- Joins a 180 kg robot arm to a concrete floor, and lets a replacement arm drop into the same place.
- Datum: the arm's vertical axis; x and y in mm.
- Floor: four M20 anchors at (-192, -130), (187, -130), (-192, 211) and (187, 211).
- Arm: a foot 320 square, centred on the datum. Four M16 screws at (±130, ±130) come from above and reach 24 mm below the foot; nothing can be reached from underneath.
- Two 12 x 30 dowels at (85, 142) and (-85, -142), half their length in the foot, which has a hole and a slot for them.
- Loads: 2.5 kN m overturning; 3.7 kN m about the vertical axis in a crash.
- Indoors, oil mist; handled by hand when sites change.
- 300 a year.

The anchors lie outside the foot, so the part is a flat plate that reaches both patterns. I cut it by laser from 25 mm S235: the thickness gives the M16 screws 24 mm of thread, 1.5 diameters, with no nuts below. Overturning pulls about 2.5 / (2 x 0.26) = 4.8 kN on each screw of a pair, which is little.

The outline is 445 x 405 mm, 32 to 33 mm beyond the anchors' centres, with 20 mm corners. Anchor holes are 22 mm, the normal clearance for M20.

The dowels are 331 mm apart, so the crash puts 3.7 / 0.331 = 11 kN on each, or 62 MPa on 12 x 15 mm of plate. Both holes are reamed 16 mm deep, since the foot's slot already takes up the error in spacing. Both rims get a 0.4 mm chamfer for the hands that carry it, and the plate is painted. It weighs 35 kg, too much for one person, so two must carry it.

The model, in FreeCAD:

```python
"""Mounting plate."""

import FreeCAD as App
import Part
from FreeCAD import Vector

LEAD = 0.5  # chamfer at the mouths of the anchor holes
EDGE_BREAK = 0.4  # chamfer on cut rims that a hand meets


def grid(xs, ys):
    return [(x, y) for x in xs for y in ys]


PLATE_T = 25
PLATE_X, PLATE_Y, PLATE_R = (-225, 220), (-162, 243), 20
FOOT_BOLTS = grid((-130, 130), (-130, 130))
FOOT_DOWELS, DOWEL_D, DOWEL_L = [(85, 142), (-85, -142)], 12, 30
# spots, diameter, depth, countersink
PLATE_HOLES = [(FOOT_BOLTS, 16, PLATE_T, 0),
               (FOOT_DOWELS, DOWEL_D, DOWEL_L / 2 + 1, 0)]
PLATE_ANCHORS, ANCHOR_D = [(-192, -130), (187, -130), (-192, 211), (187, 211)], 22
ANCHOR_HOLES = (PLATE_ANCHORS, ANCHOR_D, PLATE_T, ANCHOR_D + 2 * LEAD)


def drill(piece, *patterns):
    """Cuts patterns of holes; a thread is drawn at its major diameter."""
    for spots, d, depth, sink in patterns:
        for x, y in spots:
            piece = piece.cut(Part.makeCylinder(d / 2, depth, Vector(x, y, PLATE_T - depth)))
            if sink:
                sink_depth = (sink - d) / 2
                piece = piece.cut(Part.makeCone(d / 2, sink / 2, sink_depth, Vector(x, y, PLATE_T - sink_depth)))
    return piece


def rims(piece, *levels):
    """The outer edges of a piece's level faces at these heights."""
    return [edge for edge in piece.Edges if round(edge.CenterOfMass.z, 2) in levels]


piece = Part.makeBox(PLATE_X[1] - PLATE_X[0], PLATE_Y[1] - PLATE_Y[0], PLATE_T, Vector(PLATE_X[0], PLATE_Y[0], 0))
corners = [edge for edge in piece.Edges if abs(edge.CenterOfMass.z - PLATE_T / 2) < 0.01]
piece = piece.makeFillet(PLATE_R, corners)
piece = piece.makeChamfer(EDGE_BREAK, rims(piece, 0, PLATE_T))
piece = drill(piece, *PLATE_HOLES, ANCHOR_HOLES)

result = piece
Part.show(result)
```
